This is the inboard half of a two-part sprocket that pulls a plastic link track, with 20 teeth on a 24.3 mm pitch radius for 3.2 mm round link bars. Distances are from the plane midway between the track's two rows of guide horns, outboard positive, in mm: a coupling with an 8 square (corners R1.5) passes through, with its 12 diameter shoulder at −16.5; the outer half's round hub, 14 in diameter, is pressed on this half at −11.5 and needs centring; each link has a window from −15.7 to −12.7 that widens by 0.5 a side where the tooth enters, and guide horns that sweep the room within ±7.5. It works indoors at up to 0.3 N m with 400 N of clamping, skid turns push the links sideways, and 4,000 are made a year.

Skid turns decide the tooth. It is 2 mm thick at the pitch line, half a millimetre clear of each side of the window, and thins to 0.8 at the tip. The window's mouth is 4 mm wide, so a tooth still enters when the link is 2 − 0.4 = 1.6 mm out of line. The seats have a 1.8 mm radius, 0.2 more than the link bars.

The half is moulded in ABS as a dished drum with walls of about 1.8 mm. Its web faces the horns at −8, which leaves them 0.5 mm. The mould parts through the middle of the teeth's thickness, so both tapered faces release.

The hub is 5 mm thick. Two crush ribs on each flat of its socket bite 0.04 mm into the square's place, which takes out the backlash. The coupling's shoulder bears on about 37 mm², so 400 N gives 11 MPa. A cup round the front of the hub centres the outer half with 0.1 mm of play all round. Six small studs stand on the back of the web.

The model, in build123d:

```python
"""Inner sprocket."""

from math import cos, pi, radians, sin, tan
from build123d import *

UNDER_TOP = (Align.CENTER, Align.CENTER, Align.MAX)
DRAFT, SEAT_DRAFT, LEAD_IN = 1, 0.6, 0.3
PITCH = 7.6
KNUCKLE_R = 1.6
TOOTH_WINDOW = (9.8, 12.8)
WHEEL_PLANE = 25.5
GROOVE_HALF = 8
WALL, BLEND_R = 1.8, 0.8
STUDS = 6
STUD_D = 1.6
STUD_H = 1
RIB_R = 0.5
RIB_LEAD_IN = 1
TEETH, TOOTH_TIP_R, TOOTH_FLANK, SEAT_PLAY = 20, 26.5, 32, 0.2
PITCH_R = PITCH / 2 / sin(pi / TEETH)
RING_T = 2
RING_BORE_R = 17.5
INNER_RING_FACE = sum(TOOTH_WINDOW) / 2 - RING_T / 2 - WHEEL_PLANE
INNER_TIP_T = 0.8  # the inner teeth thin toward their tips, and find a window that is 1.5 out of line
BAND_RS, BAND_DEPTH, RING_STUD_D = (19.5, 21.7), 0.5, 1.1
BOSS_FACE = 11.5
KEY_HUB_R, PILOT_PLAY, INNER_STUD_CIRCLE_R = 7.2, 0.2, 12
INNER_HUB_FACE = -16.5
SPROCKET_SPLIT = -11.5
KEY_AF, KEY_CORNER_R = 8, 1.5  # a square, so that the two rings of 20 teeth are in phase whichever way they go on
KEY_PLAY, KEY_RIB_PITCH, KEY_CRUSH = 0.2, 4, 0.08


def polar(radius, angle, about=(0, 0)):
    return about[0] + radius * cos(radians(angle)), about[1] + radius * sin(radians(angle))


def draft(depth, angle=DRAFT):
    """How far a moulded wall leans over this depth."""
    return depth * tan(radians(angle))


def half_section(*points):
    """A profile of (radius, z) points, to be revolved about z; a third number rounds that corner."""
    with BuildSketch(Plane.XZ) as section:
        Polygon(*[point[:2] for point in points], align=None)
        for r, z, corner_r in (point for point in points if len(point) == 3):
            fillet(section.vertices().sort_by_distance((r, z))[0], corner_r)
    return section.sketch


def crush_rib(length):
    """A rib without draft for the wall of a moulded seat; it stands on the seat's floor and runs out in a lead-in."""
    with BuildPart() as rib:
        revolve(half_section((0, 0), (RIB_R, 0), (RIB_R, length - RIB_LEAD_IN), (RIB_R / 3, length - LEAD_IN), (0, length - LEAD_IN)), Axis.Z)
    return rib.part


def tooth_ring(z):
    """Round seats for the link bars, with straight flanks up to the tips."""
    seat_r = KNUCKLE_R + SEAT_PLAY
    seat_end = polar(seat_r, 90 + TOOTH_FLANK, (PITCH_R, 0))
    flank_end = polar(PITCH / 2, TOOTH_FLANK, seat_end)
    with BuildSketch() as gap:
        with Locations((PITCH_R, 0)):
            Circle(seat_r)
        Polygon((seat_end[0], -seat_end[1]), (flank_end[0], -flank_end[1]), flank_end, seat_end, align=None)
    with BuildSketch(Plane.XY.offset(z)) as ring:
        Circle(TOOTH_TIP_R)
        with PolarLocations(0, TEETH):
            add(gap.sketch, mode=Mode.SUBTRACT)
        Circle(RING_BORE_R + WALL / 2, mode=Mode.SUBTRACT)
    return ring.sketch


def stud_band(z):
    """The sunk band on a tooth ring, less a stud under each tooth."""
    with BuildSketch(Plane.XY.offset(z)) as band:
        Circle(BAND_RS[1])
        Circle(BAND_RS[0], mode=Mode.SUBTRACT)
        with PolarLocations(sum(BAND_RS) / 2, TEETH, start_angle=180 / TEETH):
            Circle(RING_STUD_D / 2, mode=Mode.SUBTRACT)
    return band.sketch


def key_socket(mouth, floor):
    """Takes the coupling's square. Two crush ribs on each flat centre it and leave no backlash."""
    depth = floor - mouth
    play, rib = KEY_PLAY + 2 * draft(depth - LEAD_IN, SEAT_DRAFT), crush_rib(depth)
    with BuildPart() as socket:
        with BuildSketch(Plane.XY.offset(mouth)):
            RectangleRounded(KEY_AF + play + 2 * LEAD_IN, KEY_AF + play + 2 * LEAD_IN, KEY_CORNER_R + play / 2 + LEAD_IN)
        extrude(amount=LEAD_IN, taper=45)
        extrude(socket.faces().sort_by(Axis.Z)[-1], amount=depth - LEAD_IN, taper=SEAT_DRAFT)
        with Locations(Plane((0, 0, floor), z_dir=(0, 0, -1))), PolarLocations((KEY_AF - KEY_CRUSH) / 2 + RIB_R, 4), GridLocations(0, KEY_RIB_PITCH, 1, 2):
            add(rib, mode=Mode.SUBTRACT)
    return socket.part


HUB_END_R = KEY_HUB_R - draft(BOSS_FACE - WALL - SPROCKET_SPLIT, SEAT_DRAFT)

ring_back, web_face, drum_r = INNER_RING_FACE + RING_T, -GROOVE_HALF - WALL, RING_BORE_R + WALL
lean, tip_lean = draft(-GROOVE_HALF - INNER_RING_FACE), (RING_T - INNER_TIP_T) / 2
cup_r, cup_back = HUB_END_R + PILOT_PLAY / 2, SPROCKET_SPLIT - WALL
with BuildPart() as teeth:
    extrude(tooth_ring(INNER_RING_FACE), amount=RING_T)
    for face, way in ((INNER_RING_FACE, 1), (ring_back, -1)):
        taper = half_section((PITCH_R, face), (2 * TOOTH_TIP_R - PITCH_R, face), (2 * TOOTH_TIP_R - PITCH_R, face + 2 * way * tip_lean))
        revolve(taper, Axis.Z, mode=Mode.SUBTRACT)
with BuildPart() as sprocket:
    revolve(half_section(
        (0, INNER_HUB_FACE), (HUB_END_R - lean, INNER_HUB_FACE), (HUB_END_R, cup_back, BLEND_R / 2), (cup_r + WALL, cup_back, BLEND_R),
        (cup_r + WALL + lean, web_face, BLEND_R), (RING_BORE_R - lean, web_face, BLEND_R),
        (RING_BORE_R, INNER_RING_FACE), (drum_r, INNER_RING_FACE), (drum_r, ring_back), (drum_r - lean, -GROOVE_HALF, BLEND_R + WALL),
        (cup_r + lean, -GROOVE_HALF, BLEND_R), (cup_r, SPROCKET_SPLIT), (0, SPROCKET_SPLIT)), Axis.Z)
    add(teeth.part)
    extrude(stud_band(INNER_RING_FACE), amount=BAND_DEPTH, mode=Mode.SUBTRACT)
    with Locations((0, 0, web_face)), PolarLocations(INNER_STUD_CIRCLE_R, STUDS):
        Cylinder(STUD_D / 2, STUD_H, align=UNDER_TOP)
    add(key_socket(INNER_HUB_FACE, SPROCKET_SPLIT), mode=Mode.SUBTRACT)

result = sprocket.part
```
